This is the iron of a squirrel-cage rotor for a 3.7 kW two-pole motor. It is shrunk on a 35.05 mm shaft seat 104 mm long and passes 10.1 N m to it at about 3,500 rpm. Round it stands a stator with a 92 mm bore and 24 slots, and the aluminium cage is cast straight into this piece, which acts as its mould. One goes into each of 3,000 motors a year.

I stamp the sheets 0.5 mm thick and stack them to 100 mm. The outside is 91 mm, for an air gap of 0.5 mm.

Twenty bar slots face the stator's 24, so the two never line up all round. Each sheet is also turned a little on the last, 15 degrees over the length. That is one stator slot, and it smooths the pull as the bars pass the teeth.

The slots are closed: 1.1 mm of steel remains outside each one, so molten aluminium cannot run out, and the bridge is still twice the sheet's thickness for the punch. They widen from 2.6 mm inside to about 6 mm outside, which leaves teeth of nearly even width.

The bore is 35 mm, 0.05 mm tight. At a friction of 0.12 the torque needs only 0.44 MPa of pressure, so no key is wanted.

CAD program (build123d, mm):

```python
"""Rotor core."""

from build123d import *

UP = (Align.CENTER, Align.CENTER, Align.MIN)
CORE_BORE_R = 46
CORE_L = 100
AIR_GAP = 0.5
SLOTS = 24
BARS = 20
SKEW = 360 / SLOTS
ROTOR_BORE = 35


def outline(points):
    """A face through corners (u, v), or (u, v, radius) where the corner is rounded."""
    with BuildSketch() as face:
        Polygon(*[p[:2] for p in points], align=None)
        for u, v, *radius in points:
            if radius:
                fillet(face.vertices().sort_by_distance((u, v, 0))[0], radius[0])
    return face.sketch


def tube(bore, outside, length, edge=0.0):
    with BuildPart() as ring:
        Cylinder(outside / 2, length, align=UP)
        Hole(bore / 2)
        if edge:
            chamfer(ring.edges().filter_by(GeomType.CIRCLE), edge)
    return ring.part


def rotor_bars():
    """Skewed by one slot of the stator."""
    section = outline([(28.5, -1.3, 1.2), (44.4, -3.2, 2.7), (44.4, 3.2, 2.7), (28.5, 1.3, 1.2)])
    bar = Solid.extrude_linear_with_rotation(section.face(), (0, 0, 0), (0, 0, CORE_L), SKEW)
    return [bar.rotate(Axis.Z, i * 360 / BARS) for i in range(BARS)]


stock = 0.0

with BuildPart() as core:
    add(tube(ROTOR_BORE - 2 * stock, 2 * (CORE_BORE_R - AIR_GAP + stock), CORE_L))
    add(rotor_bars(), mode=Mode.SUBTRACT)

result = core.part
```
